The last housing of a robot's wrist tilts on one axis and carries the turning tool flange on another, square to it. Origin where they meet; x along the tool axis, z along the tilt axis. Sizes in mm.

- Below: a spindle with a rim of 120 and its face at z -58. It offers seven M5 threads on radius 55.5 (75° to 285°, every 35°), four screws from below on radius 53.5 (±15°, ±45°) and a 5 mm pin on that radius at 60°.
- Flange bearing: 90×106×8, from x 66 to 74, clamped by a cap with eight M4 on 118.
- Seal: 68 outside, x 29.5 to 35.5.
- Gears inside: 98.3 across from x 36 to 66, and 90.5 across, entering from below up to z -40.
- A guide ring screws on at x 28, with five M4 on radius 46.
- Keep above z -61.
- Peak torque about the tilt axis 195 N m. Oil inside. Light.
- 3,000 a year.

Two crossing bores, an oil room and low mass point to a cored aluminium casting, A356 in sand. Seats are milled from below, above and the front.

The housing round the tool axis is an octagon, 120 across flats. That leaves 7 mm of wall round the 106 bearing and 9.5 round the 101 gear room. Below it a disc of 126 fits over the spindle's rim, which centres it, so one pin in a blind hole is enough to clock it.

The housing overhangs the front of the disc, where no key could reach a screw from above. There the four screws come from below into threads in the body; the other seven go in from above on spot faces. Even at 8 kN each and a friction of 0.12, eleven screws hold 580 N m.

Two gussets tie disc and housing together. The front face lies at 73.8, so the bearing stands 0.2 proud and the cap clamps it. A groove for an O-ring closes that gap.

Eight threads break through into the oil room: the oil plug's M8, the guide ring's five, and the two from below at ±15°. The plug has a bonded seal. Left dry the other seven would leak, so their screws go in with a thread locker that also seals. It needs threads free of oil, and goes on afresh whenever a screw has been out.

The part in build123d (millimetres):

```python
"""Tilting body."""

import math
from collections import namedtuple
from build123d import *

PITCH = {3: 0.5, 4: 0.7, 5: 0.8, 6: 1, 8: 1.25, 10: 1.5, 12: 1.75}
CLEAR = {3: 3.4, 4: 4.5, 5: 5.5, 6: 6.6, 8: 9, 10: 11, 12: 13.5, 16: 18}
LEAD = 0.5  # lead-in chamfer
PILOT_PLAY = 0.04
SLIDE = 0.02  # play of a pin or bearing ring that is pushed in by hand
NIP = 0.2  # a clamped bearing stands so far proud of its seat, more than its width's tolerance, so that the screws load the ring
GROOVE_H = 1.6
ADD = Mode.ADD
CUT = Mode.SUBTRACT
CENTRE = [(0, 0)]
Holes = namedtuple("Holes", "kind face spots d depth lead cored", defaults=(0, False))


def facing_x(x, way=1, y=0, z=0):
    """A face across x; its own x and y run along y and z (y turned round if it looks back)."""
    return Plane((x, y, z), x_dir=(0, way, 0), z_dir=(way, 0, 0))


def facing_y(y, way=1, x=0, z=0):
    """A face across y; its own x and y run along x and z (x turned round if it looks left)."""
    return Plane((x, y, z), x_dir=(-way, 0, 0), z_dir=(0, way, 0))


def facing_z(z, way=1, x=0, y=0):
    """A level face; its own x and y run along x and y (y turned round if it looks down)."""
    return Plane((x, y, z), x_dir=(1, 0, 0), z_dir=(0, 0, way))


def polar(r, angle):
    return r * math.cos(math.radians(angle)), r * math.sin(math.radians(angle))


def ring_of(count, circle, first=0):
    return [polar(circle / 2, first + 360 * k / count) for k in range(count)]


def octagon(flats):
    return ring_of(8, flats / math.cos(math.pi / 8), 22.5)


def oblong(x0, x1, y0, y1):
    return [(x0, y0), (x1, y0), (x1, y1), (x0, y1)]


def anticlockwise(points):
    area = sum(a[0] * b[1] - b[0] * a[1] for a, b in zip(points, [*points[1:], points[0]]))
    return list(points) if area > 0 else list(points)[::-1]


def outline(face, points, radius=0):
    with BuildSketch(face) as sketch:
        Polygon(*anticlockwise(points), align=None)
        if radius:
            fillet(sketch.vertices(), radius)
    return sketch.sketch


def prism(face, points, height, radius=0, taper=0, mode=ADD):
    extrude(outline(face, points, radius), height, taper=taper, mode=mode)


def rods(face, spots, d, z0, z1, mode=ADD):
    with Locations(face.offset((z0 + z1) / 2)), Locations(*spots):
        Cylinder(d / 2, abs(z1 - z0), mode=mode)


def lead_ins(profile, size):
    """The profile with a chamfer on each square outside corner that has room for one."""
    points, out = [Vector(p) for p in anticlockwise(profile)], []
    for before, corner, after in zip([points[-1], *points], points, [*points[1:], points[0]]):
        come, go = corner - before, after - corner
        square = come.normalized().cross(go.normalized()).Z > 0.9999
        if size and square and corner.X > 3 and min(come.length, go.length) > 2.5 * size:
            out += [corner - come.normalized() * size, corner + go.normalized() * size]
        else:
            out.append(corner)
    return [(p.X, p.Y) for p in out]


def spun(profile, face=Plane.XY, spots=CENTRE, lead=0, blend=0, mode=ADD):
    """Revolves a profile of (diameter, height) about the face's normal at each spot."""
    with BuildPart() as solid:
        with BuildSketch(Plane.XZ) as half:
            Polygon(*lead_ins([(d / 2, z) for d, z in profile], lead), align=None)
            if blend:
                fillet([v for v in half.vertices() if v.X > 0], blend)
        revolve(axis=Axis.Z)
    with Locations(face), Locations(*spots):
        add(solid.part, mode=mode)


def seat(face, d, depth, spots=CENTRE, lead=LEAD, cored=True):
    return Holes("seat", face, spots, d, depth, lead, cored)


def drilled(face, spots, d, depth):
    return Holes("drill", face, spots, d, depth)


def reamed(face, spots, d, depth):
    return Holes("ream", face, spots, d, depth)


def sunk(face, spots, d, depth):
    return Holes("counterbore", face, spots, d, depth)


def tapped(face, spots, d, depth):
    return Holes("tap", face, spots, d, depth)


def machine(holes, stock=0):
    """Cuts the holes. A raw casting (with stock) gets only its cored seats, smaller by the stock."""
    for h in holes:
        if stock:
            if h.cored:
                rods(h.face, h.spots, h.d - 2 * stock, stock + 3, stock - h.depth, CUT)
            continue
        mouth = [(0, 0), (h.d + 2 * h.lead, 0), (h.d, -h.lead)] if h.lead else [(0, 0), (h.d, 0)]
        floor = [(h.d, -h.depth), (0, -h.depth)]
        if h.kind == "tap":
            core, end = h.d - PITCH[h.d], -h.depth - 2 * PITCH[h.d]
            floor = [(h.d, -h.depth), (core, -h.depth), (core, end), (0, end)]
        spun(mouth + floor, h.face, h.spots, mode=CUT)


J6_HOUSING = 120
J6_REAR = 28
J6_FRONT = 74
J6_FACE = J6_FRONT - NIP  # the cap bears on the bearing; an O-ring round that closes the gap
DISC_D, DISC_BOTTOM, DISC_SEAT, DISC_TOP = 126, -60, -58, -42
J6_BEARING = (90, 106, 8)  # crossed rollers
J6_CAP_SCREWS = ring_of(8, 118, 22.5)
DISC_SCREWS, DISC_WASHERS = [polar(55.5, 180 + 35 * k) for k in range(-3, 4)], DISC_TOP - 1
FRONT_SCREWS = [polar(53.5, angle) for angle in (-45, -15, 15, 45)]
DISC_PIN_R, DISC_PIN_ANGLE, WRIST_PIN_IN = 53.5, 60, 6  # the spindle's rim centres the disc, and a diamond pin between two blind holes clocks it
CONDUIT_RING_SCREWS = [polar(46, angle) for angle in (0, 45, 90, 135, 180)]
J6_PLUG = Plane(Rot(-45, 0, 0) * Pos(52, -8, J6_HOUSING / 2))
TILT_HOLES = [
    seat(facing_z(DISC_BOTTOM, -1), 120 + PILOT_PLAY, DISC_SEAT - DISC_BOTTOM, cored=False),
    seat(facing_z(DISC_SEAT, -1), 94, 15, lead=0),
    seat(facing_z(-43, -1), 86, 4.5, lead=0, cored=False),
    drilled(facing_z(DISC_SEAT, -1), DISC_SCREWS, CLEAR[5], DISC_TOP - DISC_SEAT),
    sunk(facing_z(DISC_TOP + 2), DISC_SCREWS, 10.5, DISC_TOP + 2 - DISC_WASHERS),
    tapped(facing_z(DISC_SEAT, -1), FRONT_SCREWS, 5, 11),  # the two at 15 degrees open into the oil: sealing thread locker
    reamed(facing_z(DISC_SEAT, -1), [polar(DISC_PIN_R, -DISC_PIN_ANGLE)], 5 + SLIDE, WRIST_PIN_IN + 1),
    seat(facing_x(J6_FACE), J6_BEARING[1] + 5, GROOVE_H - NIP, lead=0),
    seat(facing_x(J6_FRONT - GROOVE_H), J6_BEARING[1] + SLIDE, J6_BEARING[2] - GROOVE_H, lead=0.3),
    seat(facing_x(J6_FRONT - 8), 101, 30.5, lead=0),
    seat(facing_x(35.5), 68, 6, lead=0),
    seat(facing_x(29.5), 58, 6, lead=0),
    tapped(facing_x(J6_FACE), J6_CAP_SCREWS, 4, 10),
    tapped(facing_x(J6_REAR, -1), CONDUIT_RING_SCREWS, 4, 7.5),  # all five open into the oil: sealing thread locker
    sunk(J6_PLUG, CENTRE, 14, 3),
    tapped(J6_PLUG.offset(-3), CENTRE, 8, 9),
]
stock = 0

with BuildPart() as body:
    with BuildPart(mode=ADD) as housing:
        prism(facing_x(J6_REAR), octagon(J6_HOUSING), J6_FACE - J6_REAR + stock, 8)
        fillet(housing.faces().sort_by(Axis.X)[0].edges(), 3)
    spun([(0, DISC_BOTTOM - stock), (DISC_D, DISC_BOTTOM - stock), (DISC_D, DISC_TOP - 3), (DISC_D - 5, DISC_TOP), (101, DISC_TOP), (94, -35), (86, -33), (0, -33)])
    prism(facing_z(DISC_BOTTOM - stock), oblong(50, J6_FACE + stock, -20, 20), 3 + stock)
    for side in (1, -1):  # gussets
        prism(facing_y(side * 43 + 4, -1), [(-4, -44), (J6_REAR + 3, -44), (J6_REAR + 3, -8), (20, -24)], 8)
    machine(TILT_HOLES, stock)

result = body.part
```
